Two of these pins form the end stop of a robot's turntable, one on the fixed casting and one on the turning casting. We need 800 a year.

- Both stand on a radius of 172 mm and point at each other. The casting faces are 34 mm apart.
- Each goes into a 22 mm bore, 31 mm deep, in cast iron.
- They must overlap by at least 20 mm without touching the opposite casting.
- One pin carries a bought polyurethane sleeve, 16.5 mm bore and 26 mm long.
- The drive can push with 1,600 N m, and the pins must hold that.
- In a crash at full speed the pin must give way before the iron does. A fitter then pulls it out and presses in a new one.

The pin is a fuse: it must hold 1,600 / 0.172 = 9.3 kN and bend soon after. That calls for a ductile steel with a known yield, so it is turned from S355 bar and left soft.

Each pin stands 30 mm out, which gives 26 mm of overlap and 4 mm of clearance at the tip. The load lands 17 mm above the casting, or 16 mm above the start of the 17 mm neck. There the stress is 9,300 × 16 / 482 = 309 MPa, below yield. The neck turns fully plastic at about 18 kN.

The shank is 22.05 mm for a press fit. It starts to taper 3 mm below the face, so the grip doesn't load the mouth of the bore, and a 4 mm fillet leads into the neck. The neck also stretches the sleeve by 0.5 mm, which keeps it on. An M8 thread in the end takes the puller.

The model, in CadQuery:

```python
"""Stop pin."""

import math
import cadquery as cq

PITCH = {3: 0.5, 4: 0.7, 5: 0.8, 6: 1, 8: 1.25, 10: 1.5, 12: 1.5, 16: 2}
PIN_D = 22
PIN_GRIP = 0.05
PIN_OUT = 30
PIN_SOCKET = 30
PIN_NECK_D, PIN_STEP, PIN_FILLET = 17, (-3, 1), 4

PIN_R, PULLER = (PIN_D + PIN_GRIP) / 2, (8, 8)  # an M8 thread, so far in, to draw a bent pin

PIN_PROFILE = [
    (0, -PIN_SOCKET),
    (PIN_R - 1, -PIN_SOCKET),
    (PIN_R, 1 - PIN_SOCKET),
    (PIN_R, PIN_STEP[0]),
    (PIN_NECK_D / 2, PIN_STEP[1]),
    (PIN_NECK_D / 2, PIN_OUT - 1),
    (PIN_NECK_D / 2 - 1, PIN_OUT),
    (0, PIN_OUT),
]

pin = (
    cq.Workplane("XZ")
    .polyline(PIN_PROFILE)
    .close()
    .revolve(360, (0, 0, 0), (0, 1, 0))
    .edges(cq.selectors.NearestToPointSelector((0, 0, PIN_STEP[1])))
    .fillet(PIN_FILLET)
)

# Blind thread, with room for the tap's lead
pin = (
    pin.faces(">Z")
    .workplane(origin=(0, 0, PIN_OUT))
    .hole(PULLER[0], PULLER[1] + math.ceil(3.5 * PITCH[PULLER[0]]))
)

result = pin
```
